- Ankle axle of a prosthetic foot. It stays fixed in a fork while the foot's lug rocks 17° on it at every step.
- Datum: middle of the fork, along the pin.
- Cheeks: aluminium, inner faces at ±10.6 mm, outer faces at about ±22.3 mm. Hole of 10.0 mm on the plus side, with an 11.2 mm recess from 21.8 mm outward; 9.8 mm hole on the minus side.
- Between them: two lined bushes of 10.0 mm bore, bearing from 1.5 to 8.5 mm on either side of the middle.
- Load: 7.8 kN across the pin, shared by both bushes.
- Fitted from the plus side, through the bushes, without harming their liners. It must not work out.
- Fresh water and sweat.
- 1,500 a year.

The pin must be tight in both cheeks and free in the bushes, yet it goes in from one side. That asks for three diameters: 9.83 mm at the leading end, 9.96 mm for the journal and 10.03 mm behind it. The first passes the bushes with 0.17 mm to spare, and both lands enter their cheeks over the last stretch, each with 0.03 mm of press. A head of 11 x 1.6 mm ends the travel in the recess.

For strength I take the cheeks' support at their middles, 16.5 mm out, which is the harsh case. Half the load, 3.9 kN, on an arm of 11.5 mm makes 45 N m, or about 460 MPa in the journal. Hardened 420 stainless yields at over 1,000 MPa, resists rust and gives the liners a hard, smooth surface. It is turned, hardened, and then ground on the journal and both lands.

The model, in build123d:

```python
"""Main pin. Stepped, so that it passes the bushes and is pressed into both cheeks at once."""

from math import radians, tan
from build123d import *

FORK_GAP = 21.2
PIVOT_BUSH = (10, 12, 9, 18)
RUN_PLAY, PRESS = 0.04, 0.03
PIN_HEAD_D, PIN_HEAD_H, PIN_SEAT_Y, PIN_END_Y = 11, 1.6, 21.8, -22.4
PIN_FAR_HOLE = 9.8  # a step that lets the pin through the bushes


def rounded_outline(corners, plane=Plane.XY):
    """A polygon (x, y, radius) with its corners rounded."""
    with BuildSketch(plane) as sketch:
        with BuildLine():
            Polyline(*[c[:2] for c in corners], close=True)
        make_face()
        for x, y, radius in corners:
            if radius:
                fillet(sketch.vertices().sort_by_distance((x, y, 0))[0], radius)
    return sketch.sketch


def half_section(points):
    """The half section (radius, height) of a round piece; a third number rounds that corner."""
    return rounded_outline([(*point, 0)[:3] for point in points], Plane.XZ)


def land(d, z0, z1, first=0.0, last=0.0, angle=45):
    """A length of one diameter in a half section, with a chamfer at either end (negative in a bore)."""
    r, run = d / 2, 1 / tan(radians(angle))
    start = [(r - first, z0), (r, z0 + abs(first) * run)] if first else [(r, z0)]
    return start + ([(r, z1 - abs(last) * run), (r - last, z1)] if last else [(r, z1)])


PIN_LAND_Y = FORK_GAP / 2 + 1
MAIN_PIN_OUTSIDE = (
    land(PIN_FAR_HOLE + PRESS, PIN_END_Y, 0.1 - FORK_GAP / 2, 0.5) + land(PIVOT_BUSH[0] - RUN_PLAY, 0.6 - FORK_GAP / 2, PIN_LAND_Y - 0.5)
    + land(PIVOT_BUSH[0] + PRESS, PIN_LAND_Y, PIN_SEAT_Y) + land(PIN_HEAD_D, PIN_SEAT_Y, PIN_SEAT_Y + PIN_HEAD_H, 0, 0.5)
)

with BuildPart() as pin:
    revolve(half_section([(0, PIN_END_Y), *MAIN_PIN_OUTSIDE, (0, PIN_SEAT_Y + PIN_HEAD_H)]), Axis.Z)

result = pin.part
```
